A panel drilling machine stands on a welded bed 2,850 mm long, and this member ties the bed together along the bottom front. Measured from its left end, five cross members, 40 mm high with undersides 75 mm above the floor, butt against its back at 40, 735, 1,425, 2,115 and 2,810 mm, 80 mm behind the bed's front plane; posts stand on it at 40, 1,425 and 2,810, a sheet skin is welded to its front, and end sheets close both ends. Only the cross members at 40, 1,425 and 2,810 have feet, so, as an upper limit, the whole 700 N of the drill head may come down at either of the others; 120 are needed a year.

The member has to line up with 40 mm cross members and give posts 80 mm deep a full seat, so I take 80 × 40 × 5 hollow section in S235, laid flat and sawn to 2,850 mm. It welds readily to its neighbours and needs no machining.

The worst span is 1,385 mm between footed cross members. With 700 N in the middle, the moment is 700 × 1,385 / 4 = 242 N m, and on a section modulus of 12,700 mm³ that is 19 MPa. At that upper limit the sag is about 0.7 mm.

The end sheets shut the tube, so air heated by welding needs a way out. One 6.6 mm hole in the middle of the underside gives it, out of sight and clear of every joint.

CAD program (build123d, mm):

```python
"""Sill."""

from build123d import *

UP = (0, 0, 1)
BED_HALF = 1425
TUBE = 80
WALL = 5
SILL_H = 40


def facing(point, way):
    return Plane(point, z_dir=way).location


def bosses(points, way, d, length, mode=Mode.ADD):
    with Locations(*[facing(p, way) for p in points]):
        Cylinder(d / 2, length, align=(Align.CENTER, Align.CENTER, Align.MIN), mode=mode)


def holes(points, way, d, depth):
    bosses(points, way, d, depth, Mode.SUBTRACT)


def hollow_section(plane, w, h, wall, ends):
    """A length of rectangular tube along the plane's normal."""
    with BuildSketch(plane.offset(ends[0])) as section:
        RectangleRounded(w, h, 1.5 * wall)
        RectangleRounded(w - 2 * wall, h - 2 * wall, 0.5 * wall, mode=Mode.SUBTRACT)
    extrude(section.sketch, ends[1] - ends[0])


w = TUBE
h = SILL_H
wall = WALL
length = 2 * BED_HALF

with BuildPart() as tube:
    hollow_section(Plane.YZ, w, h, wall, (0, length))
    holes([(length / 2, 0, -h / 2)], UP, 6.6, wall)

result = tube.part
```
